A robot uses a phone as its touch display. The phone has to be held under the top panel's window, with its keys at a slot in the front wall. In mm: x aft from that wall's inner face, y from the centreline, depth down from the panel's underside.

- Phone: 163 along y, 78 along x, 8 thick, 177 g. Its keys stand 0.2 out of the front edge. A USB plug enters one end at mid-width.
- Window: 158 wide, open from the front wall to x 77.8.
- The panel has 2.4 mm holes at x 12.3 and 65.3, y ±93. The wall has 3.4 mm holes at y ±96, depth 6.3.
- A camera below has its top at depth 12.3, x 0.5 to 25.5, |y| up to 45. Another part begins at x 81.3.
- A hand may press the display with 80 N.
- Phones get replaced. 150 a year.

Depth is the tight dimension: 12.3 mm in all, of which the phone takes 8. A foam pad squeezed to 1.4 mm presses the phone against the panel, and a 2.4 mm floor carries the pad. That makes 11.8 mm, and 0.5 mm remains to the level of the camera's top.

The cradle is a tray printed in PETG on its floor. It has no front wall, so the phone's edge stands right behind the slot and both keys can be reached. The rear wall is 2.4 mm thick with 0.3 mm of play to the phone. A 40 mm channel runs out at both ends and lets the plug through.

The floor has one opening, 130 mm along y and running from x 61.3 out through the front edge, so no part of it lies over the camera. The pad's designer is asked for the same opening in the pad, 130 mm along y and 57 mm in from its front edge.

A floor with three windows and a closed front edge fails an 80 N press. Ahead of the windows it is a strip 17.3 mm wide and 2.4 mm thick (I = 19.9 mm⁴), held only at its ends, 163.6 mm apart. With 2000 MPa for PETG, 384 × 2000 × 19.9 × 0.5 / 163.6³ = 1.7 N spread along it makes it sag 0.5 mm, and 14 mm bars between the windows add less than 5 N, so the press lands on the camera.

Ledges 1.2 mm high and 6 mm wide stand on the floor against each thick end, on both sides of the channel. A pressed phone comes to rest on them after 0.2 mm, with 4.1 mm between it and the camera. The phone across these ledges under an 80 N press is still to be tested.

The thick ends take six thread-forming screws: four down through the panel and two through the front wall. To change the phone, all six are undone and the cradle comes away from the lifted panel.

The part in OpenSCAD (millimetres):

```openscad
// Phone cradle. x = 0 is the robot's middle; the front wall's inner face lies at x = -141.3.
// z = 0 is the cradle's underside and z points up; the panel's underside lies at z = 11.8. The Z_ values are heights above the ground.

$fn = 96;

eps = 0.01;
SIDES = [-1, 1];  // left, right
T = 1.2;  // sheet of the panel and the front wall
// for 2.2 and 2.9 thread-forming screws; the depth is for the 2.2 ones, 8 long
PILOT_SMALL = 1.9;
PILOT_LARGE = 2.5;
PILOT_DEEP = 7.6;
HALF = 142.5;  // half the plan, over the wall
Z_PANEL = 105;
Z_UNDER = Z_PANEL - T;
Z_PANEL_SCREW = 97.5;  // black screws through the wall
FRONT_SCREW_Y = 96;
CRADLE_SCREWS = [for (x = [-129, -76], s = SIDES) [x, s * 93]];
PHONE = [78, 163, 8];
PHONE_X = -102;
PAD_SQUEEZED = 1.4;
CRADLE_FLOOR = 2.4;
CRADLE_HALF = 100;
OPENING_BACK = -80;  // keeps the floor off the camera below
OPENING_HALF = 65;
LEDGE_WIDE = 6;  // carry the phone's ends when the display is pressed
LEDGE_HIGH = 1.2;
Z_CRADLE = Z_UNDER - PHONE[2] - PAD_SQUEEZED - CRADLE_FLOOR;
CARRIER = [30, 196, 4];
CARRIER_X = -45;

nose = -HALF + T;
back = CARRIER_X - CARRIER[0] / 2 - 0.3;
high = Z_UNDER - Z_CRADLE;

module rounded_rectangle(size, r) {
    offset(r) offset(delta = -r) square(size, center = true);
}

// A pocket for the phone, open at the top and the front
module pocket(length, z) {
    wide = PHONE[0] + 2.6;
    translate([PHONE_X - 1 - wide / 2, -length / 2, z])
        cube([wide, length, high]);
}

difference() {
    translate([(nose + back) / 2, 0, 0])
        linear_extrude(high)
            rounded_rectangle([back - nose, 2 * CRADLE_HALF], 2);

    // the pocket is shorter below, which leaves a ledge at each end
    pocket(PHONE[1] + 0.6, CRADLE_FLOOR + LEDGE_HIGH);
    pocket(PHONE[1] + 0.6 - 2 * LEDGE_WIDE, CRADLE_FLOOR);

    // way for the phone's plug; it parts each ledge in two
    translate([PHONE_X - 20, -CRADLE_HALF - 1, CRADLE_FLOOR])
        cube([40, 2 * CRADLE_HALF + 2, high]);

    // opening in the floor, runs out through the front edge
    translate([OPENING_BACK - HALF / 2, 0, -eps])
        linear_extrude(CRADLE_FLOOR + 2 * eps)
            rounded_rectangle([HALF, 2 * OPENING_HALF], 6);

    for (p = CRADLE_SCREWS)
        translate([p[0], p[1], high - PILOT_DEEP])
            cylinder(d = PILOT_SMALL, h = PILOT_DEEP + eps);

    // from the wall's outside, for screws 9.5 long
    for (s = SIDES)
        translate([-HALF, s * FRONT_SCREW_Y, Z_PANEL_SCREW - Z_CRADLE])
            rotate([0, 90, 0])
                cylinder(d = PILOT_LARGE, h = 10.5);
}
```
